On a survey boat's stern frame a sheave block hangs from a cross beam. When the boat rolls, the cable swings the block's lower end sideways. One brace on each side must stop that.

Datum: the middle of the beam's underside, with the beam level.

- The beam is aluminium, 60 wide, and offers its underside out to 540 each side.
- The block's side plates are 5 mm aluminium. Their outer faces are vertical, 40 from the middle. The brace should meet them 660 below the beam.
- There the plate leaves a strip about 60 wide beside a screw head.
- Side load at the block's lower end, up to 780 below the beam: 480 N, from 1.4 kN of cable pull at 20 degrees of roll. Either brace may carry it alone.
- Salt spray. 24 a year.

The farther out the brace meets the beam, the smaller its force. It lands at 499, which leaves room for the weld, and so leans 34.8 degrees from the vertical over a length of 804. One brace alone then takes 480 x 780 / 660 / sin 34.8, about 990 N.

The section is 40 x 40 x 3 square tube in 6061-T6. Its area is about 430 mm2, so the stress is only 2.3 MPa. Stiffness and weldability decide here: 3 mm welds well to the 5 mm side plate, and 40 mm fits both the strip beside the screw head and the 60 beam.

Both ends are mitred so that they lie flat, one on the beam's underside and one on the vertical plate. With both ends welded shut, the air inside would blow through the last weld. A 4 mm vent near the foot lets it out. Left open, the vent would let in salt water, which would stand in the 95 mm of tube below it. So it is closed with polyurethane sealant once the welds are cold.

The part in FreeCAD (millimetres):

```python
"""Brace. The origin is the middle of its foot, on the side plate; z runs up along the tube, y outboard and down.
BRACE_TOP and BRACE_FOOT are measured from the beam's centre, 55 above its underside."""

import math

import FreeCAD as App
import Part
from FreeCAD import Vector


def sin(a):
    return math.sin(math.radians(a))


def cos(a):
    return math.cos(math.radians(a))


def tan(a):
    return math.tan(math.radians(a))


PORT = Vector(0, 1, 0)
VENT = 4  # hole in each tube that is welded shut
FRAME_Y = 845
LEG_H = 110
LEG_W = 40
KNEE = 1135
KNEE_ANGLE = 18
LEG_END = 1985
BEAM_W = 60
BEAM_END_T = 8
BRACE = 40
CHEEK_GAP = 70
CHEEK_T = 5


def trim(shape, at, outward):
    """Saws off what lies beyond a plane."""
    return shape.cut(Part.makeCylinder(100, 200, at, outward))


BEAM_X = LEG_END - BEAM_W / 2
BEAM_Y = FRAME_Y - (BEAM_X - KNEE) * tan(KNEE_ANGLE) - (LEG_W / 2 + BEAM_END_T) / cos(KNEE_ANGLE)
BRACE_TOP = (BEAM_Y - 50, -LEG_H / 2)
BRACE_FOOT = (CHEEK_GAP / 2 + CHEEK_T, -715)
BRACE_LENGTH = math.dist(BRACE_TOP, BRACE_FOOT)
BRACE_ANGLE = math.degrees(math.asin((BRACE_TOP[0] - BRACE_FOOT[0]) / BRACE_LENGTH))


def rounded_bar(w, h, r, z, length):
    bar = Part.makeBox(w, h, length, Vector(-w / 2, -h / 2, z))
    return bar.makeFillet(r, [e for e in bar.Edges if e.BoundBox.ZLength > length / 2])


def box_section(w, h, wall, z, length):
    outside = rounded_bar(w, h, wall + 1, z, length)
    inside = rounded_bar(w - 2 * wall, h - 2 * wall, 1, z, length)
    return outside.cut(inside)


brace = box_section(BRACE, BRACE, 3, -50, BRACE_LENGTH + 100)
brace = trim(brace, Vector(0, 0, 0), Vector(0, -cos(BRACE_ANGLE), -sin(BRACE_ANGLE)))
brace = trim(brace, Vector(0, 0, BRACE_LENGTH), Vector(0, -sin(BRACE_ANGLE), cos(BRACE_ANGLE)))
# closed with polyurethane sealant once the welds are cold
brace = brace.cut(Part.makeCylinder(VENT / 2, BRACE, Vector(0, 0, 70), PORT))

result = brace
Part.show(result)
```
